Carry 16 L of pesticide under a drone, with headroom for foam, and let the pump draw nearly all of it. Heights are from the ground, other sizes from the aircraft's middle. Two plates, from 164 mm outward, hold the tank by M4 screws from below, at height 230 mm, 172 mm out and 70 mm fore and aft. A deck closes off the space above 363 mm, to 108 mm fore and aft. A welded filler neck, 110 mm across with a 78 mm opening, sits in an 84 mm hole and must be reachable in front of it. The tank also carries a pump (M4, 62 x 40 mm), a flow meter (M4, 32 mm apart), a radar bracket at the rear (M4, 60 mm apart), and an outlet and a level sensor in 22 mm grommet holes. Liquid presses with 0.07 bar at 2 g. Output: 100 a year.

Many pesticides attack aluminium, and 100 a year is too few for a costly blow mould. Rotation-moulded HDPE resists the chemicals and gives a seamless hollow body. It wants an even wall, here 3 mm, and generous radii: 14 mm on the main edges.

Wings reach 194 mm out over the plates and stand on them by their screw bosses. Between the plates the body narrows as a funnel to a 68 mm sump, whose floor is at 58 mm, so the last liquid gathers at the outlet.

A nose runs forward from under the deck and carries the neck 204 mm ahead of the middle. Its underside slopes at 35° and seats the pump. A keel down the back adds volume. Full to the brim the tank holds nearly 22 L; 16 L stand just under 300 mm, and the rest is headroom.

All openings are cut afterwards in a jig. The screws go into welded bosses in 10 mm holes; four at the lower rear are spare.

The model, in build123d:

```python
"""Spray tank. In the aircraft's own coordinates."""

import functools
from build123d import *

WING_Z = 230
TANK_WALL, TANK_ROUND, TANK_BLEND = 3, 14, 4
TANK_WINGS = ((246, 180, -126, 140, 14), (344, 146, -112, 112, 14))
TANK_FUNNEL = ((270, 144, -112, 126, 22), (222, 144, -112, 126, 22), (156, 122, -98, 96, 30), (108, 70, -66, 62, 26), (92, 30, -42, 16, 12))
TANK_NOSE = ((-62, 112, 36), (-196, 206, 42), (-250, 300, 40), (-250, 346, 40), (-90, 340, 62), (-90, 220, 84))
TANK_KEEL = ((70, 102, 36), (101, 151, 44), (131, 219, 52), (131, 256, 52), (40, 256, 52), (20, 120, 30))
NECK_Y, NECK_D, NECK_Z, NECK_MOUTH = -204, 110, 374, 84
SUMP_Y, SUMP_D, SUMP_Z = -14, 68, 58
STEM_HOLE = 22
INSERT_D = 10
INSERT_FLANGE = 2
WING_SCREW = (172, 70)
PUMP_ALONG, PUMP_SCREWS = 36, (62, 40)
SPARE_INSERTS = (68, 40)
METER_AT, SENSOR_AT = (-108, -14), (-96, 34)
RADAR_SCREW_X = 30
DOWN = (0, 0, -1)
BASE = (Align.CENTER, Align.CENTER, Align.MIN)
SIDES = (1, -1)


def four(x, y):
    return [(a * x, b * y) for a in SIDES for b in SIDES]


def facing(point, way):
    return Plane(origin=point, z_dir=way).location


def creases(solid):
    """The edges at which faces meet at an angle."""
    sides = {}
    for face in solid.faces():
        for edge in face.edges():
            sides.setdefault(edge, []).append(face)
    return [e for e, faces in sides.items() if len(faces) == 2 and e.length > 0.001 and faces[0].normal_at(e @ 0.5).get_angle(faces[1].normal_at(e @ 0.5)) > 3]


def rounded_hull(points, radius):
    """The convex body on these points, grown by the radius."""
    with BuildPart() as body:
        ConvexPolyhedron(points)
        offset(amount=radius, kind=Kind.ARC)
    return body.part


def octagons(rows):
    return [(s * x, y, z) for z, half, front, rear, c in rows for s in SIDES for x, y in ((half - c, front), (half, front + c), (half, rear - c), (half - c, rear))]


def tank_face(low, high):
    """The outside of the spray tank over two (y, z) points of a core, facing away from the tank; y runs up the face."""
    a, b = Vector(0, *low), Vector(0, *high)
    along = (b - a).normalized()
    way = 1 if a.Y > 0 else -1
    normal = Vector(0, along.Z, -along.Y) * way
    return Plane(origin=(a + b) / 2 + normal * TANK_ROUND, x_dir=(-way, 0, 0), z_dir=normal)


PUMP_FACE = tank_face(TANK_NOSE[0][:2], TANK_NOSE[1][:2]).location * Pos(0, PUMP_ALONG)
FRONT_FACE = tank_face(*[(row[2], row[0]) for row in TANK_WINGS]).location
REAR_FACE = tank_face(*[(row[3], row[0]) for row in TANK_WINGS]).location
SPARE_FACE = tank_face(TANK_KEEL[0][:2], TANK_KEEL[1][:2]).location
WING_SEATS = [facing((x, y, WING_Z + INSERT_FLANGE), DOWN) for x, y in four(*WING_SCREW)]
PUMP_SEATS = [PUMP_FACE * Pos(x, y) for x, y in four(PUMP_SCREWS[0] / 2, PUMP_SCREWS[1] / 2)]
METER_SEATS = [FRONT_FACE * Pos(METER_AT[0] + s * 16, METER_AT[1]) for s in SIDES]
RADAR_SEATS = [REAR_FACE * Pos(s * RADAR_SCREW_X, -26) for s in SIDES]
SPARE_SEATS = [SPARE_FACE * Pos(x, y) for x, y in four(SPARE_INSERTS[0] / 2 - 6, SPARE_INSERTS[1] / 2)]
TANK_SEATS = WING_SEATS + PUMP_SEATS + METER_SEATS + RADAR_SEATS + SPARE_SEATS
OUTLET_SEAT, SENSOR_SEAT = Pos(0, SUMP_Y, SUMP_Z) * Rot(180, 0, 0), FRONT_FACE * Pos(*SENSOR_AT)


@functools.cache
def tank_body(inset):
    """Wings, funnel, nose, keel, neck and sump, inset from the outside."""
    with BuildPart() as body:
        add(rounded_hull(octagons(TANK_WINGS), TANK_ROUND - inset))
        add(rounded_hull(octagons(TANK_FUNNEL), TANK_ROUND - inset))
        for core in (TANK_NOSE, TANK_KEEL):
            add(rounded_hull([(s * half, y, z) for y, z, half in core for s in SIDES], TANK_ROUND - inset))
        for y, d, low, high in ((NECK_Y, NECK_D, 330, NECK_Z - inset), (SUMP_Y, SUMP_D, SUMP_Z + inset, 110)):
            with BuildPart() as stub:
                with Locations((0, y, low)):
                    Cylinder(d / 2 - inset, high - low, align=BASE)
                fillet(stub.edges().filter_by(GeomType.CIRCLE), 6 - inset)
        fillet(creases(body.part), TANK_BLEND + inset)
    return body.part


with BuildPart() as tank:
    add(tank_body(0))
    add(tank_body(TANK_WALL), mode=Mode.SUBTRACT)
    for seats, d in (([Pos(0, NECK_Y, NECK_Z)], NECK_MOUTH), ([OUTLET_SEAT, SENSOR_SEAT], STEM_HOLE), (TANK_SEATS, INSERT_D)):
        with Locations(*seats):
            Cylinder(d / 2, 2 * TANK_WALL + 2, mode=Mode.SUBTRACT)

result = tank.part
```
